This lid closes a cast box on the back of a robot's base and carries a circuit board with two battery cells on its underside, so that both come out together.

- Box rim: 62 × 182 mm with 6 mm corners. Four M4 threads at 46 × 166 mm, centred.
- The lid rests on 2 mm spacers at the screws. A foam seal of 3 mm, about 6 mm wide along each long side, is squeezed to that height and pushes back with roughly 0.05 MPa. It must stay squeezed between the screws.
- Board: four M3 fixing points at 28 × 120 mm, on the same centre. No screw for it may need access from outside.
- Weld spatter and dust outside.
- Quantity: 1,500 a year.

A flat laser-cut plate is enough; the only question is its thickness. The foam pushes with 0.05 × 6 × 2 = 0.6 N per mm of length, over 166 mm between screws. In 3.04 mm steel the plate bows about 0.2 mm, and the foam, squeezed by 1 mm, stays tight. At half that thickness it would be eight times as limp, and the foam would lose more than half its squeeze in the middle.

The outline matches the rim, with four 4.5 mm holes for the M4 screws. Four holes of 5.4 mm take self-clinching standoffs for the board. They are pressed in for good, so the board is screwed on from inside and nothing has to be reached from outside.

Mild steel cuts cleanly and takes the clinch. It is painted against rust.

The model, in OpenSCAD:

```openscad
// Battery lid. x and y count from the robot's waist axis, so the lid's centre is at (-274, 43); its underside lies on z = 0.

$fn = 96;

function grid(wide, high, at = [0, 0]) =
    [for (c = [[-1, -1], [1, -1], [1, 1], [-1, 1]])
        [at[0] + c[0] * wide / 2, at[1] + c[1] * high / 2]];

CLEAR_M4 = 4.5;  // ISO 273, medium
SHEET = 3.04;
BATTERY_BOX = [-305, -243, -48, 134];
BATTERY_AT = [(BATTERY_BOX[0] + BATTERY_BOX[1]) / 2, (BATTERY_BOX[2] + BATTERY_BOX[3]) / 2];
LID_TAPS = grid(46, 166, BATTERY_AT);
BOARD_POSTS = grid(28, 120, BATTERY_AT);
STANDOFF_D = 5.4;
CORNER_R = 6;
eps = 0.01;

module oblong(u0, u1, v0, v1, r) {
    translate([u0 + r, v0 + r])
        offset(r = r)
            square([u1 - u0 - 2 * r, v1 - v0 - 2 * r]);
}

module pierce(spots, d) {
    for (p = spots)
        translate([p[0], p[1], -eps])
            cylinder(d = d, h = SHEET + 2 * eps);
}

module lid() {
    difference() {
        linear_extrude(height = SHEET)
            oblong(BATTERY_BOX[0], BATTERY_BOX[1], BATTERY_BOX[2], BATTERY_BOX[3], CORNER_R);
        pierce(LID_TAPS, CLEAR_M4);
        pierce(BOARD_POSTS, STANDOFF_D);
    }
}

lid();
```
